- The hose connection on top of a suction pool cleaner. It must turn endlessly as the hose pulls it round.
- Heights are from the face it turns on, the top of two loose plastic rings (46 mm outside, 38.6 mm inside, 2 mm together).
- Below the rings: a fixed neck with a 38.4 mm bore, for centring.
- Above: a fixed shell with a 43.6 mm hole. Its underside is at 4.2 mm and its top at 7.5 mm. It is fitted last and must keep the part in.
- Beside the rings and the flange: a screw well of that shell, on one side only, 23.5 mm from the axis at its nearest.
- Hose: the soft cuff of a 1½ inch pool hose, 38 mm, pushed on by hand.
- 115 l/min of water with leaves and small stones flows up through it.
- Pull: 50 N in any direction at the cuff.
- Chlorinated water, grit, sun; no lubricant.
- 60,000 a year.

The part has to slide on wet plastic for years without grease, so it is moulded in acetal, which slides well and hardly swells. Plain acetal turns chalky and brittle in the sun, so the grade must be a UV-stabilised copolymer, which also stands chlorine better than homopolymer.

A flange of 46 mm is trapped under the 43.6 mm hole with a 1.2 mm overlap all round. It is 3.6 mm thick, which leaves 0.6 mm of lift so that grit doesn't lock it. A 38 mm foot reaches 7 mm down, through the rings and 5 mm into the neck, and takes the side force when the hose pulls sideways. The flange takes the tilt: it meets the shell after less than 1°, while the foot's play in the neck would allow about 5°.

The flange's edge is 0.5 mm from the screw well, and the foot has 0.2 mm of play in the neck, so a pull that way doesn't rub the flange on the well. A 46.6 mm flange would overlap by 1.5 mm, but with only 0.2 mm to the well it could rub.

The spigot stands 47.4 mm high and tapers from 39 mm to 36.6 mm, so the cuff starts easily. It has four fine ridges, about 0.2 mm proud, to grip the cuff. The largest ridge is 39.3 mm, which stretches a 38 mm cuff by about 3%. On a spigot no larger than the foot it would be 38.2 mm and stretch the cuff by 0.5%, too little to count on for a pull of 50 N.

Between the ridges the cuff is stretched by 1.7% on average, over 30 mm. If its wall is 3 mm and its modulus 20 MPa, it presses on the spigot with 2π × 30 × 3 × 20 × 0.017 = 190 N, and a friction of 0.3 holds about 58 N. That is little more than 50 N, and cuffs differ, so the pull must be tried on the hose before the part is made.

The shoulder under the cuff ends at 9.5 mm, 2 mm above the top of the fixed shell. A cuff pushed right down therefore rests on the shoulder and turns with it. If the shoulder ended at 7.2 mm, 0.3 mm below the shell's top, the cuff would rest on the shell and brake the turning. The bore is 32 mm at the top and opens slightly downward for the core.

A sideways pull of 50 N at the top gives 50 × 38/2,900, less than 1 MPa, at the spigot's foot. The wall is set by moulding and by the cuff, not by strength. Two slides form the ridged outside.

The part in build123d (millimetres):

```python
"""Swivel cone."""

import functools
import math
from build123d import *

NECK_TOP = 53.1
RING_T = 1
SPIGOT_D, SPIGOT_TOP_D, SPIGOT_BORE, SPIGOT_TOP = 39, 37.2, 32, 102.5  # stretches the 38 mm cuff of a 1 1/2 in pool hose
FOOT_D = 38  # turns in the neck
FLANGE_D, FLANGE_T = 46, 3.6  # clears the fixed shell's screw well
CONE_FOOT, CONE_H = 9.5, SPIGOT_TOP - NECK_TOP - 2 * RING_T  # the shoulder stops the cuff above the fixed shell


def runs(corners, inset=0):
    """The lines (two points) and arcs (three) round corners (u, v) or (u, v, radius), moved inward by inset."""
    points = [Vector(*c[:2]) for c in corners]
    ring = list(zip(points[-1:] + points, points, points[1:] + points[:1]))
    way = sum(p.cross(q).Z for _, p, q in ring)
    bends = []
    for (before, p, after), corner in zip(ring, corners):
        a, b = (before - p).normalized(), (after - p).normalized()
        half, middle = math.acos(a.dot(b)) / 2, (a + b).normalized()
        shift = inset if way * b.cross(a).Z > 0 else -inset
        p += middle * (shift / math.sin(half))
        r = max(corner[2] - shift, 0.1) if corner[2:] and corner[2] else 0
        bends.append((p + a * (r / math.tan(half)), p + middle * (r / math.sin(half) - r), p + b * (r / math.tan(half))))
    return [run for bend, following in zip(bends, bends[1:] + bends[:1]) for run in (bend, (bend[2], following[0])) if (run[0] - run[-1]).length > 1e-6]


def edge(run):
    return Edge.make_three_point_arc(*run) if len(run) == 3 else Edge.make_line(*run)


def outline(corners, inset=0):
    return Face(Wire([edge(run) for run in runs(corners, inset)]))


def turned(corners):
    """A section (radius, z) revolved about z."""
    return Solid.revolve(outline(corners).moved(Plane.XZ.location), 360, Axis.Z)


@functools.cache
def make_swivel_cone():
    """From the underside of its flange."""
    r, foot, neck = SPIGOT_D / 2, CONE_FOOT, CONE_H - 9
    with BuildPart() as cone:
        with BuildSketch(Plane.XZ):
            add(outline([(SPIGOT_BORE / 2 + 0.6, -7), (FOOT_D / 2 - 0.6, -7), (FOOT_D / 2 - 0.05, -6.2), (FOOT_D / 2 + 0.05, 0), (FLANGE_D / 2, 0), (FLANGE_D / 2 - 0.05, FLANGE_T), (FLANGE_D / 2 - 2, FLANGE_T),
                         (FLANGE_D / 2 - 2.1, foot - 1, 1), (r, foot, 1), (r - 0.35, neck), (SPIGOT_TOP_D / 2 - 0.3, CONE_H, 0.8), (SPIGOT_BORE / 2, CONE_H, 0.5)]))
        revolve(axis=Axis.Z)
        for z in (CONE_H - 8 * k for k in range(1, 5)):  # fine ridges that grip the cuff
            wall = r - 0.35 * (z - foot) / (neck - foot)
            add(turned([(wall - 0.5, z - 0.5), (wall + 0.2, z - 0.2), (wall + 0.2, z + 0.1), (wall - 0.5, z + 1.2)]))
    return cone.part


result = make_swivel_cone()
```
